Fixed half of a hi-hat drop clutch for the stage, 10,000 a year. Datum: the 6 to 7 mm pull rod's axis, z 0 at the underside, on an 18 mm rubber ring. A 10 mm spigot enters 2.2 mm. At z 10.8 an M6 eye bolt (eye 12 x 11 x 8 mm) draws 2 mm toward +x without turning, at 2,000 N, against a 12 mm washer at x 12.3. An M5 bolt slides at x 7, y -23; its head lands at z 31.3, its 7.8 mm spring at z 19.3. A lever turns at x -1, z 18.3, y 12 to 14.5, on an M4 screw seated at y 11.9, 7.5 mm long. Its 12.2 mm spring starts at y 7.4, one leg down at x 4.5. Stop its shank at x 2.3 and its 12.5 mm blade at 45 degrees down toward -x, with 560 N; the pivot takes 410 N.

So many interfaces on one piece call for a zinc die casting, with drilled bores, a tapped pivot hole and chrome against sweat. The rod bore is 7.3 mm. A flared pocket with its floor at x 8 leaves the eye 2 mm of draw, and 0.15 mm above and below the eye stops it turning.

The M5 bolt gets a 5.3 mm bore in a tall guide, with an 8.7 mm counterbore for its spring up to z 19.3. The spigot's socket is 10.4 mm wide and 3.3 mm deep, which leaves 1.1 mm free above the spigot.

The pivot stands on a 9 mm boss inside the spring's recess. A blow acts about 6 mm from the boss's root: 410 N x 6 mm over a section modulus of 69 mm³ is about 35 MPa, and a 0.8 mm root radius eases it. One cast block stops both the shank and the struck blade. The thick side round the washer's pad is cored out to keep the walls even.

The part in build123d (millimetres):

```python
"""Upper body. Its underside, the brief's z 0, lies at z 80.7 here (UPPER_Z)."""

from math import cos, radians, sqrt, tan
from build123d import *

ROD_BORE = 7.3  # for the 6 to 7 mm pull rod of a hi-hat stand
DRAFT, EDGE = 1, 0.5
SLOPE = tan(radians(DRAFT))
PLAY = 0.2
LOWER_TOP = 77.8
BUFFER_T = 3
BUFFER_SQUEEZE = 0.1
UPPER_Z, ARM_Z, UPPER_TOP, UPPER_R = LOWER_TOP + BUFFER_T - BUFFER_SQUEEZE, 88, 105.5, 10.4
SPIGOT_D = 10
SOCKET_L = 3.3
LEFT, RIGHT, FLAT_Y, BACK = -9, 11.6, -9, 10.5
WALL = 2.4
CORED_X = 5.5
CROWN, ARM_W, BLEND_R = 1, 9.2, 4
GUIDE_X, GUIDE_Y, GUIDE_D, GUIDE_TOP, GUIDE_BORE = 7, -23, 11, 112, 5.3
CLAMP_Z = 91.5
CLAMP_HOLE = 6.6
EYE_L = 12
EYE_W = 11
EYE_T = 8
EYE_DRAW = 2
POCKET_MOUTH = (-8.8, 6.2)
POCKET_FLOOR = EYE_L / 2 + EYE_DRAW
PAD_D, PAD_X = 13, 12.3
LEVER_Y = 12
LEVER_T = 2.5
BLADE_W = 12.5
DROOP = 30
SWING = 15
PIVOT_X = -1
PIVOT_Z = 99
PIVOT_THREAD = 4
PIVOT_L = LEVER_T + 0.3
LATCH_X = 2  # the lever's hook bears the falling half this far past the pivot, so that the load draws the hook in
THROAT_R = 1.3
SHANK_X = LATCH_X + THROAT_R
BOSS_D, BOSS_Y, BOSS_ROOT_R, RECESS_D, RECESS_Y = 9, LEVER_Y - 0.1, 0.8, 12.6, 7.3
BOSS_MOUTH_D, BOSS_MOUTH_L = 4.3, 1.1  # clears the plain neck of the pivot screw
STOP_X, STOP_Z, STOP_TOP, PLINTH_H = -7, 81.8, 88.3, 2.6
WIRE = 1.2
COIL_R = 5.5
TAIL_L = 8
SPRING_BORE = 8.7
SPRING_TOP = 100
LOW = (Align.CENTER, Align.CENTER, Align.MIN)
HALF = BLADE_W / 2


def rounded(corners):
    """A face from corners (x, y, radius)."""
    with BuildSketch(mode=Mode.PRIVATE) as face:
        Polygon(*[c[:2] for c in corners], align=None)
        for x, y, r in corners:
            if r:
                fillet(face.vertices().sort_by_distance((x, y))[0], r)
    return face.sketch


def turned(*profile):
    """A solid of revolution about z from points (radius, z)."""
    with BuildPart(mode=Mode.PRIVATE) as solid:
        with BuildSketch(Plane.XZ):
            Polygon(*profile, align=None)
        revolve(axis=Axis.Z)
    return solid.part


def drafted(height, base, angle=DRAFT):
    """Extrudes the open sketch from its plane, with sides that lean in by the angle."""
    prisms = extrude(amount=height, mode=Mode.PRIVATE).solids()
    return [p.draft(p.faces().filter_by(base, reverse=True), base, angle if height > 0 else -angle) for p in prisms]


def core_out(base, depth):
    """Sinks the open sketch as a cored pocket with a rounded floor."""
    for pocket in drafted(depth, base, 2 * DRAFT):
        floor = pocket.faces().sort_by(Axis(base.origin, base.z_dir * depth))[-1]
        add(pocket.fillet(0.4, floor.edges()), mode=Mode.SUBTRACT)


def body_blank(plan, top, step, bottom):
    """A drafted body with a rounded crown; below the step its front is flat."""
    with BuildPart(mode=Mode.PRIVATE) as blank:
        with BuildSketch(Plane.XY.offset(top)):
            add(plan)
        add(drafted(bottom - top, Plane.XY.offset(top)))
        fillet(blank.faces().sort_by(Axis.Z)[-1].edges(), CROWN - 0.1)
        with BuildSketch(Plane.YZ):
            Polygon((FLAT_Y, bottom), (FLAT_Y - (step - bottom) * SLOPE, step), (2 * GUIDE_Y, step), (2 * GUIDE_Y, bottom), align=None)
        extrude(amount=2 * RIGHT, both=True, mode=Mode.SUBTRACT)
    return blank.part


def body_plan(radius, left, back):
    """Barrel, square side and the arm to the M5 bolt."""
    arm_x, tip = RIGHT - ARM_W, GUIDE_Y - 1
    corners = [(arm_x, tip), (RIGHT, tip), (RIGHT, back)]
    with BuildSketch(mode=Mode.PRIVATE) as plan:
        Circle(radius)
        Polygon((0, back), (0, 0), (arm_x, 0), *corners, align=None)
        if left:
            corners += [(left, back), (left, -sqrt(radius**2 - left**2))]
            Polygon(*corners[-2:], (0, 0), (0, back), align=None)
            split(bisect_by=Plane.YZ.offset(left))
        fillet(plan.vertices().sort_by_distance((arm_x, -radius))[0], BLEND_R)
        fillet([plan.vertices().sort_by_distance(corner)[0] for corner in corners], 2)
    return plan.sketch


def eye_pocket():
    """The flared pocket that keeps the clamp bolt from turning."""
    (front, rear), high = POCKET_MOUTH, EYE_T + 0.3
    with BuildPart(mode=Mode.PRIVATE) as pocket:
        with BuildSketch(Plane.YZ.offset(POCKET_FLOOR)):
            with Locations((0, CLAMP_Z)):
                RectangleRounded(EYE_W + 2 * PLAY, high, 0.5)
        with BuildSketch(Plane.YZ.offset(LEFT - 0.5)):
            with Locations(((front + rear) / 2, CLAMP_Z)):
                RectangleRounded(rear - front, high + 2 * (POCKET_FLOOR - LEFT) * SLOPE, 0.5)
        loft()
    return pocket.part


drilled = True

parting = UPPER_TOP - CROWN
back = Plane((PIVOT_X, RECESS_Y, PIVOT_Z), x_dir=(1, 0, 0), z_dir=(0, 1, 0))
r = GUIDE_D / 2
with BuildPart() as body:
    add(body_blank(body_plan(UPPER_R, LEFT, BACK), UPPER_TOP, ARM_Z, UPPER_Z))
    # Bolt guide, blended into the top of the arm
    with Locations((GUIDE_X, GUIDE_Y)):
        add(turned((0, ARM_Z), (r - (parting - ARM_Z) * SLOPE, ARM_Z), (r, parting), (r - (GUIDE_TOP - parting) * SLOPE, GUIDE_TOP), (0, GUIDE_TOP)))
    with BuildSketch(Plane((GUIDE_X, GUIDE_Y, UPPER_TOP), x_dir=(1, 0, 0), z_dir=(0, -1, 0))):
        Rectangle(r + BLEND_R - 1, BLEND_R - 0.5, align=(Align.MIN, Align.MIN))
        with Locations((r + BLEND_R - 0.2, BLEND_R)):
            Circle(BLEND_R, mode=Mode.SUBTRACT)
    blend = revolve(axis=Axis((GUIDE_X, GUIDE_Y, 0), (0, 0, 1)), mode=Mode.PRIVATE)
    with BuildSketch(Plane.XY.offset(UPPER_TOP)):
        with Locations((GUIDE_X, GUIDE_Y)):
            Rectangle(ARM_W - 2 * CROWN, r + BLEND_R, align=(Align.CENTER, Align.MIN))
    add(blend & drafted(BLEND_R, Plane.XY.offset(UPPER_TOP))[0])
    with BuildSketch(Plane.XY.offset(ARM_Z)):
        with Locations((GUIDE_X, GUIDE_Y)):
            Circle(SPRING_BORE / 2)
    extrude(amount=SPRING_TOP - ARM_Z, taper=DRAFT, mode=Mode.SUBTRACT)
    # Pad under the washer
    with BuildSketch(Plane.YZ.offset(RIGHT - 1)):
        with Locations((0, CLAMP_Z)):
            Circle(PAD_D / 2)
    extrude(amount=PAD_X - RIGHT + 1, taper=5)
    add(eye_pocket(), mode=Mode.SUBTRACT)
    with BuildSketch(Plane.YZ.offset(POCKET_FLOOR)):
        with Locations((0, CLAMP_Z)):
            Circle(CLAMP_HOLE / 2)
    extrude(amount=PAD_X - POCKET_FLOOR, taper=-2 * DRAFT, mode=Mode.SUBTRACT)
    # The side round the washer's pad is cored out
    with BuildSketch(Plane.YZ.offset(RIGHT)):
        top, low, high = UPPER_TOP - WALL, ARM_Z + WALL, CLAMP_Z + PAD_D / 2 + 0.8
        front, inner, rear = GUIDE_Y + r + 0.5, -PAD_D / 2 - 1, RECESS_Y - WALL
        add(rounded([(front, top, 1.5), (front, low, 1.5), (inner, low, 1.5), (inner, high, 2), (rear, high, 1.5), (rear, top, 1.5)]))
    core_out(Plane.YZ.offset(RIGHT), CORED_X - RIGHT)
    # Socket for the stem's spigot, with lead-ins for spigot and rod
    with Locations((0, 0, UPPER_Z)):
        socket, bore = SPIGOT_D / 2 + PLAY, ROD_BORE / 2
        add(turned((0, 0), (socket + EDGE, 0), (socket + 0.1, EDGE - 0.1), (socket, SOCKET_L), (bore + EDGE, SOCKET_L),
                   (bore - EDGE, SOCKET_L + 2 * EDGE), (0, SOCKET_L + 2 * EDGE)), mode=Mode.SUBTRACT)
    # Recess for the lever spring, and the pivot's boss
    with BuildSketch(back):
        Circle(RECESS_D / 2)
        Rectangle(RECESS_D, RECESS_D, align=(Align.CENTER, Align.MAX))
        with Locations((COIL_R + WIRE / 2, 0)):
            Rectangle(WIRE + 0.6, TAIL_L + 1, align=(Align.MAX, Align.MIN))
    extrude(amount=BOSS_Y - RECESS_Y, taper=-DRAFT, mode=Mode.SUBTRACT)
    with BuildSketch(back):
        Circle(BOSS_D / 2)
    extrude(amount=BOSS_Y - RECESS_Y, taper=DRAFT)
    fillet(body.edges(Select.LAST).filter_by(GeomType.CIRCLE).sort_by(Axis.Y)[0], BOSS_ROOT_R)
    with BuildSketch(back.offset(BOSS_Y - RECESS_Y)):
        Circle(BOSS_MOUTH_D / 2)
    extrude(amount=-BOSS_MOUTH_L, taper=2 * DRAFT, mode=Mode.SUBTRACT)
    # One block stops the hook's shank at rest and the struck blade; its plinth runs on as a rail for the shank
    rest, slope = PIVOT_X + SHANK_X, tan(radians(DROOP + SWING))
    low = PIVOT_Z - HALF / cos(radians(DROOP + SWING)) + (STOP_X - PIVOT_X) * slope
    face = [(STOP_X + (STOP_TOP - low) / slope, STOP_TOP), (STOP_X, low), (STOP_X, STOP_Z)]
    rail = Plane.XZ.offset(-BOSS_Y)
    with BuildSketch(rail):
        Polygon(*face, (RIGHT - 2, STOP_Z), (RIGHT - 2, STOP_TOP), align=None)
    add(drafted(PLINTH_H, rail, -20))
    with BuildSketch(rail):
        Polygon(*face, (rest, STOP_Z), (rest, STOP_TOP), align=None)
    add(drafted(-PIVOT_L, rail, DRAFT / 2))
    if drilled:
        Cylinder(ROD_BORE / 2, GUIDE_TOP, align=LOW, mode=Mode.SUBTRACT)
        with Locations((GUIDE_X, GUIDE_Y)):
            Cylinder(GUIDE_BORE / 2, GUIDE_TOP, align=LOW, mode=Mode.SUBTRACT)
        with Locations(back.offset(-RECESS_Y)):
            Cylinder(PIVOT_THREAD / 2, BOSS_Y, align=LOW, mode=Mode.SUBTRACT)

result = body.part
```
